A wafer platen turns at up to 20 rpm in our vacuum chamber, on a 12 mm spindle that comes up through the floor. Please design the housing that carries and seals this spindle from below.

Heights are from the floor's underside. The floor has a 14 mm hole and four M5 threads, 10 mm deep, on a 73 mm circle at 45°. The housing passes a 90 mm hole in the table. A 30 × 3 mm O-ring seals it to the floor. Two greased shaft seals, 12 × 22 × 7 mm, keep out the air. The spindle's shoulders place two 12 × 28 × 8 mm bearings at −20 to −28 and −48 to −56 mm, with a loose spacer between their outer rings. A cap and the motor's carrier, both 62 mm across, bolt on below with four M4 screws on a 52 mm circle at 45°.

A 0.5 kg sample may lie at the platen's rim, 70 mm out. One per machine, 40 a year.

What matters most is that seals and bearings share one axis, or the lips would wear on one side and leak. So every seat opens downward and is bored in a single set-up: 22 mm for the seals, then 28 mm for the bearings. I turn the housing from 304 bar, since its top faces the vacuum and needs no coating there.

The seals start 5 mm below the floor and take 14 mm. The bearings' shoulder follows at 20 mm. The seals' rubber is up to 0.3 mm larger than its bore, and a sharp edge there would shave it as they are pressed in. So the 22 mm bore starts with a lead-in chamfer, 1 mm long at 20° to the axis. This opens it to 22.7 mm and leaves the shoulder 2.6 mm wide; the seals end at 19 mm, so they keep their full seat. The body ends at 56 mm, level with the lower bearing, so the cap can hold the outer rings. A sample at the rim gives 0.5 × 9.81 × 0.07 = 0.34 N m, or 0.34 / 0.028 = 12 N on each bearing.

The flange, 84 × 10 mm, fits the table's hole. The body below is 62 mm, which leaves 1.25 mm beside the M5 heads. The groove on top is 2.3 mm deep and squeezes the 3 mm cord by 23%. Above the seals a 13 mm hole clears the spindle.

CAD program (FreeCAD, mm):

```python
"""Spindle housing."""

import FreeCAD as App
import Part
from FreeCAD import Vector
from math import cos, radians, sin

BEARING_Z = (-28, -56)
HOUSING_LOW = -56
HOUSING_CIRCLE = 73
LANTERN_CIRCLE = 52
SEAL_SHOULDER = -5
SEAL_LEAD = (1, 0.364)  # Length and width of the lead-in chamfer: 20 degrees to the axis
CLEAR = {2: 2.4, 3: 3.4, 4: 4.5, 5: 5.5, 6: 6.6, 8: 9}


def polar(r, angle):
    return r * cos(radians(angle)), r * sin(radians(angle))


def circle_of(r, count, start=0):
    return [polar(r, start + 360 * k / count) for k in range(count)]


def rod(d, z0, z1, x=0, y=0):
    return Part.makeCylinder(d / 2, z1 - z0, Vector(x, y, z0))


def ring_groove(r, wide, z0, z1):
    return rod(2 * r + wide, z0, z1).cut(rod(2 * r - wide, z0, z1))


HOUSING_SCREWS, LANTERN_SCREWS = circle_of(HOUSING_CIRCLE / 2, 4, 45), circle_of(LANTERN_CIRCLE / 2, 4, 45)

part = rod(84, -10, 0).fuse(rod(62, HOUSING_LOW, -10))
part = part.cut(rod(13, HOUSING_LOW, 0))
part = part.cut(rod(22, HOUSING_LOW, SEAL_SHOULDER))
part = part.cut(rod(28, HOUSING_LOW, BEARING_Z[0] + 8))
# Leads the seals' rubber into their bore
part = part.cut(Part.makeCone(22 / 2 + SEAL_LEAD[1], 22 / 2, SEAL_LEAD[0], Vector(0, 0, BEARING_Z[0] + 8)))
part = part.cut(ring_groove(16.5, 4, -2.3, 0))
for x, y in HOUSING_SCREWS:
    part = part.cut(rod(CLEAR[5], -10, 0, x, y))
for x, y in LANTERN_SCREWS:
    part = part.cut(rod(4, HOUSING_LOW, HOUSING_LOW + 13, x, y))

result = part.removeSplitter()
Part.show(result)
```
